The conductive coat on a plastic bushing well has to be joined to one of the transformer's earthed 3/8 in tank studs, and carries charging current only. Measured from the well's axis and outward from its gasket face, the coated boss is at 41.3 mm and 12 mm out, with a 2.9 mm screw and a 6 mm spring washer; the stud is at 55.5 mm, and its nut seat, 18.6 mm wide, lies 19.2 mm out and begins at 46.2 mm. Between boss and seat the part passes two webs 12.3 mm apart, and it must stay outside a rubber cuff of 37.5 mm radius and inside the flange's end at 67 mm; it lives outdoors in a cabinet, and 100,000 are used yearly.

Two flat seats 7.2 mm apart in height call for a stepped strip, so this is 0.5 mm brass from a progressive die, tinned. The smallest section, beside the 3.4 mm screw hole, is (11.8 − 3.4) × 0.5 = 4.2 mm², ample for charging current.

The leg is 11.8 mm wide and has about 0.3 mm on each side between the webs, which stop it turning as the screw is driven. It stands 0.7 mm clear of the nut seat's side wall. Inside bend radii of 0.6 mm exceed the thickness, so the brass folds without cracking.

At the stud the strip widens to a 20 mm fork with an open 11.1 mm slot. The nut clamps both arms, and the open end accepts a stud slightly out of place. The foot begins at 38.2 mm, 0.7 mm outside the cuff. The strip's outer corners are chamfered or rounded.

The part in CadQuery (millimetres):

```python
"""Ground strap. Joins the shield coat to the rear tank stud, whose nut clamps the fork; two webs keep its leg from turning.

The origin is on the well's axis at the gasket face; outward from that face is -Z, and the stud lies toward +Y.
"""

import cadquery as cq
from cadquery.selectors import NearestToPointSelector

FLANGE_DEPTH = 19.2
BOLT_R, SLOT_W = 55.5, 11.1
EARTH_R = 41.3
EARTH_Z = -12
STRAP_T, STRAP_W, STRAP_BEND, STRAP_CORNER = 0.5, 11.8, 0.6, 1.5
FOOT_R, LEG_R, FORK_ROOT_R, FORK_END_R, FORK_W, FORK_ROUND = 38.2, 44.85, 47, 65, 20, 3
SCREW_HOLE_D = 3.4


t, seat, inner, outer = STRAP_T, -FLANGE_DEPTH, STRAP_BEND, STRAP_BEND + STRAP_T
strap = (
    cq.Workplane("YZ", origin=(-STRAP_W / 2, 0, 0))
    .polyline([(FOOT_R, EARTH_Z), (LEG_R + t, EARTH_Z), (LEG_R + t, seat),
               (FORK_ROOT_R, seat), (FORK_ROOT_R, seat - t), (LEG_R, seat - t),
               (LEG_R, EARTH_Z - t), (FOOT_R, EARTH_Z - t)])
    .close()
    .extrude(STRAP_W)
    .edges(NearestToPointSelector((0, LEG_R, EARTH_Z - t))).fillet(inner)
    .edges(NearestToPointSelector((0, LEG_R + t, EARTH_Z))).fillet(outer)
    .edges(NearestToPointSelector((0, LEG_R + t, seat))).fillet(inner)
    .edges(NearestToPointSelector((0, LEG_R, seat - t))).fillet(outer)
    .edges("|Z").edges("<Y").chamfer(STRAP_CORNER)
)

slot = (
    cq.Workplane("XY", origin=(0, FORK_END_R, seat))
    .slot2D(2 * (FORK_END_R - BOLT_R) + SLOT_W, SLOT_W, 90)
    .extrude(-t)
)
fork = (
    cq.Workplane("XY", origin=(0, FORK_ROOT_R, seat))
    .rect(FORK_W, FORK_END_R - FORK_ROOT_R, centered=(True, False))
    .extrude(-t)
    .edges("|Z").edges("<Y").fillet(FORK_ROUND)
    .edges("|Z").edges(">Y").chamfer(STRAP_CORNER)
    .cut(slot)
)

result = (
    strap.union(fork)
    .faces(">Z").workplane(origin=(0, EARTH_R, EARTH_Z))
    .hole(SCREW_HOLE_D)
)
```
